- Closes the gear end of a small robot's joint drive and holds the upper ends of its shafts.
- Datum: output axis, x toward the tail, z along the shaft.
- Case below: rim at z 2, x −9.8 to 26.3, y ±10.3; screw holes at (−7, ±7.5) and (23.6, ±7.6).
- Output bearing: 10 mm outside, z 14.6 to 17.1, 200 N.
- Gear pins, 2 mm: at x 10 up to z 15.6, at x 18.55 up to z 14.1.
- Gears on them end at z 13.4 and 9.1; the second has a 13.8 mm wheel, z 5.6 to 6.8. The output's own wheel is 16.4 mm, z 9.2 to 13.1.
- A 20 mm disc turns on the shaft above z 18.5, and its 8.6 mm hub reaches down to z 17.3. The driven link lies on the disc at z 21 and swings over the lid.
- The output's lug (1.8 mm wide, out to radius 7.2, z 13.1 to 14.4) must be stopped at ±108°, at up to 1.27 N m.
- A link plate lies on the tail at z 21, with holes at (18.5, ±8), 40 N each.
- Greased; 65 °C. 36,000 a year.

Bearing, pins and link all pull on this lid while it is warm, so I mould it in 30% glass-filled nylon, with 1.2 mm walls and 0.7° of draft outside.

It is stepped, up to z 16.5 under the turning disc, with a collar round the bearing up to z 18.1, and up to z 21 at the tail, where two bosses take the link's screws. The bearing's bore is 9.96 mm, a light push fit, with a shoulder 0.15 mm above the ring.

The pin at x 10 enters a 2.02 mm hole. The other enters a slot, because two fixed holes would fight over the centre distance; the tooth load pushes the pin to the slot's far end. Both bosses stop 0.15 mm above their gears.

Two flat stops meet the lug. At full torque one takes about 205 N on 1.65 mm², near 125 MPa. That is more than damp nylon safely bears, so the controller should turn back earlier, and the stop needs a test.

The model, in FreeCAD:

```python
"""Servo gear lid."""

import math
import FreeCAD as App
import Part
from FreeCAD import Vector

NEAR, TAIL, THICK = 10, 26.5, 10.5          # axis to the two ends and to the sides
NARROW, WIDE, STEP = 16.5, 21, 10.8         # heights under the disc and at the tail; x at which it steps up
CASE_WALL, CASE_DRAFT = 1.2, 0.7
DECK = 2
MOUNT_X, MOUNT_Y = 18.5, 8                  # pilot holes for the link's screws
CASE_SCREWS = [(-7, 7.5), (-7, -7.5), (23.6, 7.6), (23.6, -7.6)]
HORN_T = 2.5
LEAD_IN = 0.3
PIN_D = 2
PIN_STOP_D = 1.5
STAGES = [(0.2, 10, 63), (0.3, 12, 45), (0.3, 12, 45), (0.4, 10, 40)]  # module, pinion, wheel: 354.4 to 1
CENTRES = [m * (pinion + wheel) / 2 for m, pinion, wheel in STAGES]
PIN_A = CENTRES[3]
PIN_B = PIN_A + CENTRES[2]
GEAR_LEVELS = [(2.2, 3.3, 7.0), (5.6, 6.8, 9.1), (7.1, 8.9, 13.4)]  # foot, top of wheel, top of pinion
OUTPUT_WHEEL = (9.2, 13.1)
LUG_HALF, STOP_ANGLE, END_PLAY = 0.9, 108, 0.15
BEARING_W = 2.5
UPPER_BEARING = (6, 10, 14.6)
PILOT_2 = 1.6
PILOT_17 = 1.35


def polar(r, degrees, about=(0, 0)):
    return about[0] + r * math.cos(math.radians(degrees)), about[1] + r * math.sin(math.radians(degrees))


def turned(point, degrees, about=(0, 0)):
    return polar(point[1], degrees + 90, polar(point[0], degrees, about))


def tan(degrees):
    return math.tan(math.radians(degrees))


def rect(x0, x1, y0, y1, r=0):
    return [(x0, y0, r), (x1, y0, r), (x1, y1, r), (x0, y1, r)]


def corners(points, inset=0):
    """Each corner (x, y, radius) of an outline moved in by inset, as the start, middle and end of its arc."""
    spots = [Vector(p[0], p[1], 0) for p in points]
    hand = math.copysign(1, sum(a.cross(b).z for a, b in zip(spots, spots[1:] + spots[:1])))
    arcs = []
    for k, spot in enumerate(spots):
        a = (spot - spots[k - 1]).normalize()
        b = (spots[(k + 1) % len(spots)] - spot).normalize()
        turn = math.atan2(a.cross(b).z, a.dot(b))
        inward = Vector(-a.y - b.y, a.x + b.x, 0).normalize() * hand
        tip = spot + inward * (inset / math.cos(turn / 2))
        convex = math.copysign(1, turn * hand)
        r = max(points[k][2] - convex * inset, 0.2) if points[k][2:] and points[k][2] else 0
        reach = r * abs(math.tan(turn / 2))
        arcs.append((tip - a * reach, tip + inward * (convex * r * (1 / math.cos(turn / 2) - 1)), tip + b * reach))
    return arcs


def outline(points, z=0, inset=0):
    """A wire of straight lines with rounded corners, at height z."""
    arcs, edges = corners(points, inset), []
    for (start, middle, end), following in zip(arcs, arcs[1:] + arcs[:1]):
        if (end - start).Length > 1e-6:
            edges.append(Part.Arc(start, middle, end).toShape())
        if (following[0] - end).Length > 1e-4:
            edges.append(Part.LineSegment(end, following[0]).toShape())
    wire = Part.Wire(edges)
    wire.translate(Vector(0, 0, z))
    return wire


def pad(points, z0, z1, draft=0, inset=0):
    """Extrudes an outline from z0 to z1; with draft it narrows on the way."""
    foot = outline(points, z0, inset)
    if not draft:
        return Part.Face(foot).extrude(Vector(0, 0, z1 - z0))
    return Part.makeLoft([foot, outline(points, z1, inset + abs(z1 - z0) * tan(draft))], True, True)


def rounds(spots, d, z0, z1, draft=0, seam=0):
    """Bosses or holes of diameter d at z0, narrowing by draft toward z1; seam is the angle of the seam line."""
    height, low = abs(z1 - z0), min(z0, z1)
    radii = [d / 2, d / 2 - height * tan(draft)]
    if z1 < z0:
        radii.reverse()
    solids = []
    for x, y in spots:
        if draft:
            solid = Part.makeCone(radii[0], radii[1], height, Vector(x, y, low))
        else:
            solid = Part.makeCylinder(d / 2, height, Vector(x, y, low))
        if seam:
            solid.rotate(Vector(x, y, 0), Vector(0, 0, 1), seam)
        solids.append(solid)
    return solids


def pilots(spots, d, z0, z1):
    """Cored holes for tapping screws, with draft."""
    return rounds(spots, d + 0.08, z0, z1, 0.55)


def mouths(spots, d, z, size=LEAD_IN):
    """Lead-in chamfers on holes of diameter d that start at z and run up."""
    return rounds(spots, d + 2 * size, z, z + size + 0.05, 45)


def slot_wire(x0, x1, r, z):
    """A slot along x with round ends of radius r about x0 and x1."""
    return Part.Wire([
        Part.LineSegment(Vector(x0, -r, z), Vector(x1, -r, z)).toShape(),
        Part.Arc(Vector(x1, -r, z), Vector(x1 + r, 0, z), Vector(x1, r, z)).toShape(),
        Part.LineSegment(Vector(x1, r, z), Vector(x0, r, z)).toShape(),
        Part.Arc(Vector(x0, r, z), Vector(x0 - r, 0, z), Vector(x0, -r, z)).toShape(),
    ])


ORIGIN = [(0, 0)]
MOUNTS = [(MOUNT_X, MOUNT_Y), (MOUNT_X, -MOUNT_Y)]
CASE = [(-NEAR, -THICK, 3), (TAIL, -THICK, 1.5), (TAIL, THICK, 1.5), (-NEAR, THICK, 3)]


def lid_body(seam, inset=0):
    """The stepped outside of the lid, moved in by inset."""
    body = pad(CASE, seam, WIDE - inset, CASE_DRAFT, inset)
    body = body.cut(pad(rect(-NEAR - 3, STEP + inset, -THICK - 3, THICK + 3), NARROW - inset, WIDE + 1, -1.5))
    if not inset:                           # room for a link that swings over the step
        body = body.cut(pad(rect(0, MOUNT_X - 3.2, -THICK - 3, THICK + 3), WIDE - 0.3, WIDE + 1))
    return body


def corner_posts(z0, z1, spots=CASE_SCREWS):
    """Posts for the case screws, joined fully to the corners."""
    posts = []
    for x, y in spots:
        x_wall, y_wall = (TAIL - 0.9 if x > 0 else 1.1 - NEAR), math.copysign(THICK - 0.9, y)
        x_in, y_in = x - math.copysign(1.6, x), y - math.copysign(1.6, y)
        posts.append(pad([(x_in, y_in, 1.6), (x_wall, y_in), (x_wall, y_wall, 1.5), (x_in, y_wall)], z0, z1, -0.55))
    return posts


def mount_bosses():
    return [pad(rect(x - 2, x + 2, *sorted((y * 0.79, y * 1.2)), 0.6), 13, WIDE - 0.6, -0.55) for x, y in MOUNTS]


outside, level = UPPER_BEARING[1:]
lid = lid_body(DECK).cut(lid_body(DECK, CASE_WALL))
lid = lid.cut(rounds([(PIN_B, 0)], 14.3, DECK, GEAR_LEVELS[1][1] + 0.4, 0.8, seam=180))  # room for the second gear
lid = lid.fuse(rounds(ORIGIN, outside + 2.6, NARROW - 0.5, WIDE - HORN_T - 0.4, 3))
lid = lid.fuse(rounds(ORIGIN, outside + 2.6, NARROW - 0.5, level + END_PLAY, 3, seam=STOP_ANGLE + 20))
lid = lid.cut(rounds(ORIGIN, outside - 0.04, level, level + BEARING_W + END_PLAY))
lid = lid.cut(rounds(ORIGIN, outside + 0.55, level + END_PLAY, level + END_PLAY + 0.3, 45))
lid = lid.cut(rounds(ORIGIN, outside - 0.8, level, WIDE))
for s in (1, -1):                       # stops that the output gear's lug meets flat
    stop = [turned(p, s * STOP_ANGLE) for p in rect(outside / 2 + 0.35, 9.3, s * LUG_HALF, s * (LUG_HALF + 3))]
    lid = lid.fuse(pad(stop, OUTPUT_WHEEL[1] + 0.3, NARROW - 0.6))

over_third, over_second, r = GEAR_LEVELS[2][2] + 0.15, GEAR_LEVELS[1][2] + 0.15, PIN_D / 2 + 0.01
lid = lid.fuse(pad(rect(PIN_A - 2.2, PIN_A + 1.9, -2.4, 2.4, 1.8), NARROW - 0.3, over_third, 1))
lid = lid.fuse(rounds([(PIN_B, 0)], 4.8, WIDE - 0.6, over_second, 1))
lid = lid.cut(rounds([(PIN_A, 0)], 2 * r, DECK, NARROW - 0.8))
lid = lid.cut(mouths([(PIN_A, 0)], 2 * r, over_third))
slot = (PIN_B - 0.3, PIN_B + 0.04)      # the teeth push the pin to its far end
lid = lid.cut(Part.Face(slot_wire(*slot, r, DECK)).extrude(Vector(0, 0, 14.3 - DECK)))
lid = lid.cut(rounds([(PIN_B, 0)], PIN_STOP_D, 14.3, WIDE - CASE_WALL, 0.55))  # cored beyond the pin
lid = lid.cut(Part.makeLoft([slot_wire(*slot, r + LEAD_IN, over_second),
                             slot_wire(*slot, r - 0.05, over_second + LEAD_IN + 0.05)], True, True))
lid = lid.fuse(corner_posts(DECK, NARROW - 0.6, CASE_SCREWS[:2]))
lid = lid.fuse(corner_posts(DECK, WIDE - 0.6, CASE_SCREWS[2:]))
lid = lid.cut(pilots(CASE_SCREWS, PILOT_17, DECK, 10.8))
lid = lid.fuse(mount_bosses())
lid = lid.cut(rounds(MOUNTS, PILOT_2, WIDE, 13.8))

result = lid.removeSplitter()
Part.show(result)
```
